Paint mist settles in every screw head and corner of our painting robot's wrist. Design a smooth shell that goes over the wrist housing and comes off for service.

Origin where the pitch and yaw axes cross; y points to the forearm, z up; mm. The housing fills x ±21, y −21 to 40, z −21 to 27, its upright edges rounded to 3.2. On top sits a round cap, 42 across up to z = 30, with a boss 23 across up to z = 35. Its outer end face, y = −21, has two M3 threads at x ±15, z = 0. At y = 40 the housing meets a round shroud, 50 across, on the forearm's side.

Below, the gun's bracket turns ±100° about the yaw axis, its top at z = −23.5. The gun's own cover turns with it; its inner rim lies in a flat plane 40 from that axis, at y = −40 with the yaw at zero.

No load beyond knocks and wiping. Solvent mist, so static must drain. One per arm, 30 a year.

A shell that drops on from above and is open below and, up to the housing's top, toward the forearm covers the cap, its screws and the housing's sides in one piece. It needs rounded edges on every side, at thirty a year, so it is printed in PA12. Conductive paint seals the surface and drains static.

The walls are 2 mm thick. Inside there is 0.5 mm of air at each side and 2 mm over the cap. The end wall lies flat on the housing, where two M3 screws pull it tight.

Outside it is 47 mm wide and 39 mm high above the axis. The outer edges have a 5 mm radius, so a cloth wipes them clean.

It ends at z = −21, level with the housing and 2.5 mm above the turning bracket. Its end corners are at most 33 mm from the yaw axis, well inside the gun cover's 40 mm. The corners at the forearm's end are 46 mm from the axis, but even with the gun turned 100° they reach only 30 mm toward the plane of its cover's rim, which leaves 10 mm.

At the forearm's end a 2 mm wall comes down from the roof to z = 27.5, 0.5 mm above the housing. Without it, an opening 43 mm wide and 10 mm high would let mist in to the cap and its screws. This wall and the sides end at y = 39.5, 0.5 mm short of the shroud. A print can come out 0.3 mm long, which still leaves 0.2 mm; with the end at y = 40 it would hold the end wall off the housing.

The part in FreeCAD (millimetres):

```python
"""Wrist cover."""

import FreeCAD as App
import Part
from FreeCAD import Vector

CLEAR = {3: 3.4, 4: 4.5, 5: 5.5, 6: 6.6, 8: 9}


def grid(xs, ys):
    return [(x, y) for x in xs for y in ys]


WRIST_HALF = 21
WRIST_NECK = 40
WRIST_TOP = 27
WRIST_COVER_SCREWS = grid((-15, 15), (0,))
BOOT_WALL = 2
BOOT_EDGE = 5
WRIST_COVER_HALF = WRIST_HALF + BOOT_WALL + 0.5
WRIST_COVER_TOP = 39
WRIST_COVER_END = WRIST_NECK - 0.5  # clear of the shroud, even if the print comes out long


def cover_body(wall):
    half = WRIST_COVER_HALF - wall
    top = WRIST_COVER_TOP - wall
    corner = Vector(-half, wall - WRIST_HALF - BOOT_WALL, -top)
    body = Part.makeBox(2 * half, 2 * WRIST_NECK, 2 * top, corner)
    return body.makeFillet(BOOT_EDGE - wall, body.Edges)


# the hollow leaves a wall above the housing, at the forearm's end
end_wall = Part.makeBox(
    2 * WRIST_COVER_HALF, WRIST_NECK, WRIST_COVER_TOP,
    Vector(-WRIST_COVER_HALF, WRIST_COVER_END - BOOT_WALL, WRIST_TOP + 0.5),
)
hollow = cover_body(BOOT_WALL).cut(end_wall)
cover = cover_body(0).cut(hollow)

# open at the bottom and at the forearm's end
keep = Part.makeBox(
    2 * WRIST_NECK, WRIST_NECK + WRIST_COVER_END, 2 * WRIST_NECK,
    Vector(-WRIST_NECK, -WRIST_NECK, -WRIST_HALF),
)
cover = cover.common(keep)

for x, z in WRIST_COVER_SCREWS:
    cover = cover.cut(Part.makeCylinder(
        CLEAR[3] / 2, BOOT_WALL, Vector(x, -WRIST_HALF - BOOT_WALL, z), Vector(0, 1, 0)
    ))

result = cover
Part.show(result)
```
